This plate is the middle of a floating brake caliper and joins its air cylinder, its fixed jaw and its two guide bushes. Measure from the pads' axis, with x pointing away from the joint. The cylinder, 102 mm across, stands on top with a 44 mm spigot reaching 10 mm down and four M5 screws on a 91 mm circle, at 45° to x. The jaw hangs below on two M8 screws at x = 34, y = ±14, and bears out to x = 45. The bushes stand on top, on M8 screws at x = 0, y = ±66. The brake disc runs 5 mm below the plate, and screw heads circle past at x = −50. The spring clamps the pads with 1,840 N. The maker needs 120 a year.

All three neighbours screw into this plate, so thread strength decides. The clamping force acts 45 mm from the jaw's outer edge and the M8 screws only 11 mm from it: 1,840 x 45/11 = 7.5 kN, or 3.8 kN a screw. Threads in 10 mm of mild steel take that, and the thickness matches the spigot's length.

The outline is a 90 mm square with 20 mm corners. Its corners reach 55 mm out, which leaves 7 mm of steel beyond the M5 holes, while its flat side stays 5 mm clear of the circling screw heads. Two rounded ears, 28 mm wide, carry the bush screws. A 44.5 mm bore centres the cylinder by its spigot. Everything is a flat profile with through holes, so the outline and the bore are laser cut. An M5 thread needs a 4.2 mm hole, too narrow to laser cut cleanly in 10 mm plate, so the eight screw holes are drilled, 4.2 mm for M5 and 6.8 mm for M8, and then tapped. Zinc keeps rust off.

CAD program (CadQuery, mm):

```python
"""Caliper plate."""

import cadquery as cq

SIDES = (-1, 1)
FORK_END = 14
CALIPER_T = 10
CALIPER_W = 90
BUSH_Y = 66
BARREL_PCD = 91
GLAND_D = 44
JAW_SCREWS = [(34, -14), (34, 14)]

BUSH_HOLES = [(0, side * BUSH_Y) for side in SIDES]

fork = cq.Workplane("XY").slot2D(2 * (BUSH_Y + FORK_END), 2 * FORK_END, 90).extrude(CALIPER_T)

plate = (
    cq.Workplane("XY")
    .rect(CALIPER_W, CALIPER_W)
    .extrude(CALIPER_T)
    .edges("|Z")
    .fillet(20)
    .union(fork)
    .faces(">Z")
    .workplane(origin=(0, 0, 0))
    .hole(GLAND_D + 0.5)
    .polarArray(BARREL_PCD / 2, 45, 360, 4)
    .hole(5)
    .pushPoints(JAW_SCREWS + BUSH_HOLES)
    .hole(8)
)

result = plate
```
